Make the soft fingertip of a robot thumb. It grips, and it moves three magnets over force sensors.

- Datum: the tip joint, z toward the end, y toward the pad.
- Metal core: a tongue 10 wide round the joint, up to z 6.5 and y 5.2, a neck 8 wide, then a head 9.6 wide from z 11.2 to 21. Back at y −7.2.
- A steel lid on the head has its face at y −0.5 and takes the grip.
- Sensor chips lie under the lid at x ±1.75, z 13.3 and at x 0, z 17.5. Over each goes a magnet, 2 across and 1 high, 1.1 above the lid.
- The sensor's plug and lead reach y 3.4 below z 11.
- The segment below holds the tongue in a fork 14 wide, up to y 3.3 and z 3.3, with its back at y −7.2 too.
- The joint bends 57° toward the pad. The skin of the segment below ends at z −10.
- 20 N in use, readings wanted up to 50 N, with sideways pull. It must not creep off.
- 500 a year.

The cap has to give under load, so that the magnets move, and grip smooth parts. Silicone does both, pressed in a mould over a core that forms the inside.

Holding it on is the main problem. The inside is 0.2 mm a side smaller than the metal head, so it sits stretched, and a bead snaps in under the head at z 11.2. A tapered lead-in below the bead helps it over. Adhesive on the lid takes the sideways pull.

Three pockets over the chips hold the magnets 1.1 mm above the lid, with adhesive filling the gap. At z 13 the pad is 5.5 mm thick over the lid. Below z 11 a deeper hollow clears plug and lead.

At the back a skirt runs down past the joint to z −9, 1 mm short of the next skin. On the pad side the same region is cut away, so the joint can bend. Four oval grooves, 0.25 mm deep, mark the pad.

CAD program (CadQuery, mm):

```python
"""Thumb cap."""

import math
import cadquery as cq

TIP = 26
PAD_FULLER = 1.2  # the pad side is squarer by this power
THUMB_TIP_ROWS = [(-9, 8.9, -12.2, 7, 3.2), (-6, 9.2, -12.6, 7.2, 3.2), (3, 9.3, -12.5, 7.2, 3), (13, 8.6, -12.4, 5, 2.7), (20, 7.2, -12.2, 1.8, 2.5), (24, 5.2, -11, -1.4, 2.3), (26, 2.8, -9, -4, 2.1), (26.5, 0.6, -7.2, -6, 2)]
ROOM = [(7.1, 3.4), (5.1, 5.3), (-5.1, 5.3), (-7.1, 3.4), (-7.1, -7.3), (-4.6, -9.8), (4.6, -9.8), (7.1, -7.3)]  # the cap's hollow round the joint, x, y
PAD_SEAM = 3.3  # radius of the fork round the joint; the hollow ends 0.3 above it
CAP_SEAM, CAP_GROOVE = [(3.6, 2), (3.2, 9), (1.4, 16), (-1.4, 22), (-4.6, 28)], (0.4, 0.25)  # the line round a fingertip's pad: y, z; wide, deep
THUMB_NOTCH = [(-5, -11), (-2.6, -7.5), (-2.4, -2.8), (9, 4.2), (9, -11)]  # what the thumb's cap leaves free
NOTCH_ROUND = 2  # radius of the notch's second and third corners
WHORL = (15.5, (1.2, 2.4, 3.6, 4.8))
FRAME_BACK = -7.2
TONGUE_HALF = 5
TONGUE_PAD = 5.2
CORE_FOOT = 6.5
CORE_NECK = 11.2
CORE_TOP = 21
CORE_HALF, HEAD_HALF, BEAD_FOOT = 4, 4.8, 9  # neck and head; the cap's bead catches under the head, and its lead-in ends at this z
RAIL, LID_T = (4.1, -1), 0.5  # two rails beside the sensor, x and y, carry a lid that takes the grip's force past the chips
TAXELS = [(-1.75, 13.3), (1.75, 13.3), (0, 17.5)]
MAGNET_Y, PLUG_ROOM = 0.6, (3.5, 4.4, 11)  # 1.1 over the lid; half width, y and z of the cap's room for the plug
SQUEEZE = 0.2  # a side, by which silicone is stretched over a frame


def slab(x0, x1, y0, y1, z0, z1):
    return cq.Workplane("XY").box(x1 - x0, y1 - y0, z1 - z0, centered=False).translate((x0, y0, z0))


def both_sides(half):
    """A half outline that starts on the middle line, with its mirror image."""
    return [(-u, v) for u, v in half[:0:-1]] + list(half)


def eased(rows, count):
    """Rows at even steps, on curves that pass through the given ones and never overshoot them."""
    steps = [math.hypot(b[0] - a[0], max(abs(v - u) for u, v in zip(a[1:4], b[1:4]))) for a, b in zip(rows, rows[1:])]
    rates = [[(v - u) / h for u, v in zip(a, b)] for a, b, h in zip(rows, rows[1:], steps)]
    slopes = [rates[0], *([2 * p * q / (p + q) if p * q > 0 else 0 for p, q in zip(a, b)] for a, b in zip(rates, rates[1:])), rates[-1]]
    out = []
    for i in range(count):
        s, k = i * sum(steps) / (count - 1), 0
        while k < len(steps) - 1 and s > steps[k]:
            s, k = s - steps[k], k + 1
        t, h = s / steps[k], steps[k]
        out.append([(1 + 2 * t) * (1 - t) ** 2 * a + t * (1 - t) ** 2 * h * p + t * t * (3 - 2 * t) * b + t * t * (t - 1) * h * q for a, b, p, q in zip(rows[k], rows[k + 1], slopes[k], slopes[k + 1])])
    return out


def arc_points(a, b, n, quarters, count):
    """Evenly spaced points on so many quarters of a superellipse with the half axes a and b."""
    power = lambda v: math.copysign(abs(v) ** (2 / n), v) if abs(v) > 1e-9 else 0
    fine = [(a * power(math.cos(k * math.pi / 400)), b * power(math.sin(k * math.pi / 400))) for k in range(200 * quarters + 1)]
    run = [0]
    for p, q in zip(fine, fine[1:]):
        run.append(run[-1] + math.dist(p, q))
    points, i = [], 0
    for k in range(count + 1):
        s = run[-1] * k / count
        while i < len(run) - 2 and run[i + 1] <= s:
            i += 1
        t = (s - run[i]) / (run[i + 1] - run[i])
        points.append(tuple(p + (q - p) * t for p, q in zip(fine[i], fine[i + 1])))
    return points


def digit_body(rows, wall=0.0):
    """A finger segment along z."""
    wires = []
    for z, half, back, pad, n in eased(rows, 16):
        deep, middle = (pad - back) / 2 - wall, (pad + back) / 2
        rim = arc_points(deep, half - wall, n + min(PAD_FULLER, 2 * n - 4), 1, 6) + [(-u, v) for u, v in arc_points(deep, half - wall, n, 1, 6)[-2::-1]]
        points = [(v, middle + u, z) for u, v in rim] + [(-v, middle + u, z) for u, v in rim[-2:0:-1]]
        edge = cq.Edge.makeSpline([cq.Vector(*p) for p in points], periodic=True, parameters=list(range(len(points) + 1)))
        wires.append(cq.Wire.assembleEdges([edge]))
    return cq.Workplane(obj=cq.Solid.makeLoft(wires))


def cap_room():
    """The inside of a fingertip. Its bead snaps under the tip frame's head, and silicone adhesive bonds it on the sensor's lid and fills the magnets' pockets"""
    (half, y, z), lid, neck, head = PLUG_ROOM, RAIL[1] + LID_T, CORE_HALF - SQUEEZE, HEAD_HALF - SQUEEZE
    joint = cq.Workplane("XY", origin=(0, 0, -12)).polyline(ROOM).close().extrude(PAD_SEAM + 0.3 + 12)
    tongue = slab(-TONGUE_HALF, TONGUE_HALF, FRAME_BACK, TONGUE_PAD, 0, CORE_FOOT)
    core = (
        cq.Workplane("XZ", origin=(0, FRAME_BACK, 0))
        .polyline(both_sides([(0, CORE_TOP), (head, CORE_TOP), (head, CORE_NECK), (neck, CORE_NECK), (neck, BEAD_FOOT), (TONGUE_HALF, CORE_FOOT)]))
        .close()
        .extrude(FRAME_BACK - lid)
    )
    plug = slab(-half, half, lid, y, 0, z)
    magnets = (
        cq.Workplane("XZ", origin=(0, lid, 0))
        .pushPoints(TAXELS)
        .circle((2 - SQUEEZE) / 2)
        .extrude(lid - (MAGNET_Y + 1))
    )
    return joint.union(tongue).union(core).union(plug).union(magnets)


def cap_seam():
    wide, _ = CAP_GROOVE
    return (
        cq.Workplane("YZ", origin=(-11, 0, 0))
        .polyline([(y + wide / 2, z) for y, z in CAP_SEAM] + [(y - wide / 2, z) for y, z in CAP_SEAM[::-1]])
        .close()
        .extrude(22)
    )


def thumb_cap_body():
    grooves = cap_seam().translate((0, -0.8, 0)).intersect(slab(-11, 11, -9, 9, 0, TIP - 2))
    for r in WHORL[1]:
        ring = (
            cq.Workplane("XZ", origin=(0, 0, WHORL[0]))
            .ellipse(r + 0.2, 1.4 * r + 0.2)
            .ellipse(r - 0.2, 1.4 * r - 0.2)
            .extrude(-10)
        )
        grooves = grooves.union(ring)
    grooves = grooves.cut(digit_body(THUMB_TIP_ROWS, wall=CAP_GROOVE[1]))
    return digit_body(THUMB_TIP_ROWS).cut(grooves)


notch = (
    cq.Workplane("YZ", origin=(-11, 0, 0))
    .polyline(THUMB_NOTCH)
    .close()
    .extrude(22)
    .edges(cq.selectors.BoxSelector((-1, -3, -8), (1, -2, -2)))
    .fillet(NOTCH_ROUND)
)

result = thumb_cap_body().cut(notch).cut(cap_room())
```
